- Holds a small action camera in its cradle by pressing on its front face, round the lens.
- Lens rim: Ø23, standing out of a flat face. The ring may not cover it.
- Two fabric straps, 20 wide and 1 thick, pull from above and below. Each is folded through the ring and sewn back on itself.
- Pull: up to 20 N on each strap, by hand.
- The owner takes it off after every flight, so no edge may cut the fabric or catch a finger.
- It hangs on the moving cradle, so weight counts.
- Dry outdoor use. 2,000 a year.

The straps do the holding; the ring only has to spread their pull round the lens. A flat piece of 2 mm phenolic laminate is enough, routed in one outline.

The Ø23.6 opening gives the lens rim 0.3 mm all round, so the ring also keeps the straps centred on it. Above and below are slots of 21 × 2 mm, which let a 20 × 1 mm strap through with room to fold.

The bar outside each slot is 3 mm deep. With 20 N spread over 21 mm it sees 20 × 21 / 8 = 53 N mm. The upper strap runs back over the camera and so bends the bar across its 2 mm thickness, where the section is 3 × 2² / 6 = 2 mm³, or 1.83 mm³ with its edges rounded as below. That makes about 29 MPa; the laminate breaks at about 100 MPa. Between slot and opening 1.5 mm remains at the narrowest point, 0.5 mm of it flat on each face.

The ring is 31 mm wide beside the lens and 28 mm at the ends, where there is only strap to hold. All outer corners are rounded to 0.8 mm, and so are the slots' corners. This rounds them only as seen from the front: left square, the edges along both faces could cut the fabric where the straps fold round the bars, and catch a finger. The edges of outline, slots and opening are therefore rounded to 0.5 mm on both faces, in a second cut from each side with a rounding cutter whose tip fits the 2 mm slots.

The part in CadQuery (millimetres):

```python
"""Lens ring."""

import cadquery as cq

PLATE = 2
ROUTED_CORNER = 0.8
EDGE_ROUND = 0.5  # spares the straps and fingers
STRAP_SLOT = 21
RING_WIDTH, RING_END_WIDTH, RING_HEIGHT, RING_SHOULDER, LENS_D = 31, 28, 36.6, 11.8, 23.6
RING_SLOT_AT, RING_SLOT = 14.3, 2

wide, end, top = RING_WIDTH / 2, RING_END_WIDTH / 2, RING_HEIGHT / 2
side = [(end, -top), (end, -RING_SHOULDER - 0.5), (wide, -RING_SHOULDER + 0.5),
        (wide, RING_SHOULDER - 0.5), (end, RING_SHOULDER + 0.5), (end, top)]
outline = side + [(-x, -y) for x, y in side]

slots = (
    cq.Workplane("XY")
    .pushPoints([(0, RING_SLOT_AT), (0, -RING_SLOT_AT)])
    .rect(STRAP_SLOT, RING_SLOT)
    .extrude(PLATE)
    .edges("|Z")
    .fillet(ROUTED_CORNER)
)

ring = (
    cq.Workplane("XY")
    .polyline(outline)
    .close()
    .extrude(PLATE)
    .edges("|Z")
    .fillet(0.8)
    .faces(">Z")
    .workplane(origin=(0, 0, PLATE))
    .hole(LENS_D)
    .cut(slots)
)
ring = ring.faces("|Z").edges().fillet(EDGE_ROUND)  # outline, slots and opening, on both faces

result = ring
```
